This gear sends a model rock crawler's drive forward and backward at once: a drive shaft hangs on each end of it. One car, one gear.

Datum is the middle of the teeth. It is driven by a 31-tooth gear of module 0.5, 20° pressure angle, 10 mm wide, on an axis 20.75 mm away. Ball bearings of 5 x 11 x 5 mm sit on both sides, with their outer faces at 11 mm and inner rings 6.9 mm across.

Against each bearing stands a joint bell with a 5 mm bore. A removable 2 mm cross pin holds it, 4 mm beyond the bearing, and the bell's inner socket begins at 8 mm, where a swinging joint needs the room.

At stall the gear delivers 1.15 N m, and all of it may go to one end. The bells have to come off with hand tools. Greased case, frequent reversing.

The centre distance settles the teeth: 20.75 mm at module 0.5 means 83 teeth in all, so 52 here, 27 mm across the tips.

Gear and shaft are one piece of 42CrMo4, which leaves no key or press fit to slip when the drive reverses. The bar is bought hardened and tempered, then turned from each end, hobbed, cross-drilled and ground.

From the teeth outward come 6.8 mm shoulders that touch only the inner rings, 5.005 mm journals for the bearings, and 4.97 mm ends onto which the bells slide by hand. The ends reach 7.5 mm past the bearings, 0.5 mm short of the bells' sockets. The shaft is 37 mm long.

The cross holes are 2.03 mm, so the pins slide in. With all the torque at one end, a pin is sheared by 1.15/0.00497 = 231 N on each side, or 75 MPa, which a hardened pin bears easily.

CAD program (CadQuery, mm):

```python
"""Output gear."""

from math import acos, cos, degrees, pi, radians, sin, tan
import cadquery as cq

BREAK, RAMP = 0.2, 0.6  # edge break, and the length of the lead onto a bearing's seat
SHOULDER_D = 6.8
BEARING_W = 5
SEAT_D, SLIP_D = 5.005, 4.97  # k5 under the bearings, which go on with a light press; and where the joint bells slide on
PIN_SLIP = 2.03
CUP_D = 12
CUP_PIN = 4
CUP_SHAFT = 7.5
MODULE = 0.5  # the nearest hob to the 48 pitch of model cars
OUTPUT_TEETH = 52
BACKLASH = 0.05
GEAR_W = 10
GEAR_GAP = 1
CASE_HALF = GEAR_W / 2 + GEAR_GAP + BEARING_W  # to the bearings' outer faces


def polar(radius, angle):
    return radius * cos(radians(angle)), radius * sin(radians(angle))


def stepped(start, *steps, edge=BREAK):
    """(radius, z) along a shaft of steps (diameter, z of its end), with the sharp edges broken."""
    points = []
    for k, (d, end) in enumerate(steps):
        r, z = d / 2, steps[k - 1][1] if k else start
        before, after = (r - steps[n][0] / 2 if 0 <= n < len(steps) else 9 for n in (k - 1, k + 1))
        points += [(r - edge, z), (r, z + edge)] if before > 2.5 * edge else [(r, z + RAMP * (-0.1 < before < 0))]
        points += [(r, end - edge), (r - edge, end)] if after > 2.5 * edge else [(r, end - RAMP * (-0.1 < after < 0))]
    return points


def turned(outside):
    """A solid of revolution about z from a (radius, z) list that runs upward."""
    points = [(0, outside[0][1]), *outside, (0, outside[-1][1])]
    return cq.Workplane("XZ").polyline(points).close().revolve(360, (0, 0, 0), (0, 1, 0))


def flank(teeth, module):
    """(radius, half angle in degrees) along a 20 degree involute tooth, from root to tip."""
    pitch, involute = module * teeth / 2, lambda a: tan(a) - a
    base, root, tip = pitch * cos(radians(20)), pitch - 1.25 * module, pitch + module
    half = (module * pi / 2 - BACKLASH) / (2 * pitch) + involute(radians(20))
    return [(r, degrees(half - involute(acos(min(base / r, 1))))) for r in (root, (max(base, root) + tip) / 2 - 0.1 * module, tip)]


def gear_outline(teeth):
    """A spur gear's closed outline; its first tooth points along x."""
    ((root, half), *upper), step = flank(teeth, MODULE), 360 / teeth
    side = [(root + 0.2 * MODULE, half), *upper]
    gear = cq.Workplane("XY").moveTo(*polar(side[0][0], -half))
    for turn in (k * step for k in range(teeth)):
        up, down = [polar(r, turn - a) for r, a in side], [polar(r, turn + a) for r, a in side[::-1]]
        gear = (
            gear.threePointArc(up[1], up[2])
            .lineTo(*down[0])
            .threePointArc(down[1], down[2])
            .threePointArc(polar(root, turn + step / 2), polar(side[0][0], turn + step - half))
        )
    return gear.close()


def tip_d(teeth):
    return MODULE * (teeth + 2)


# A gear cut on its shaft between two journals, with a joint bell's seat beyond each
shoulder = GEAR_W / 2 + GEAR_GAP
OUTPUT_OUTSIDE = stepped(
    -CASE_HALF - CUP_SHAFT,
    (SLIP_D, -CASE_HALF),
    (SEAT_D, -shoulder),
    (SHOULDER_D, -GEAR_W / 2),
    (tip_d(OUTPUT_TEETH), GEAR_W / 2),
    (SHOULDER_D, shoulder),
    (SEAT_D, CASE_HALF),
    (SLIP_D, CASE_HALF + CUP_SHAFT),
)

# Holes along y through the axis
pins = (
    cq.Workplane("XZ")
    .pushPoints([(0, CASE_HALF + CUP_PIN), (0, -CASE_HALF - CUP_PIN)])
    .circle(PIN_SLIP / 2)
    .extrude(1.5 * CUP_D, both=True)
)

result = (
    turned(OUTPUT_OUTSIDE)
    .intersect(gear_outline(OUTPUT_TEETH).extrude(100, both=True))
    .cut(pins)
)
```
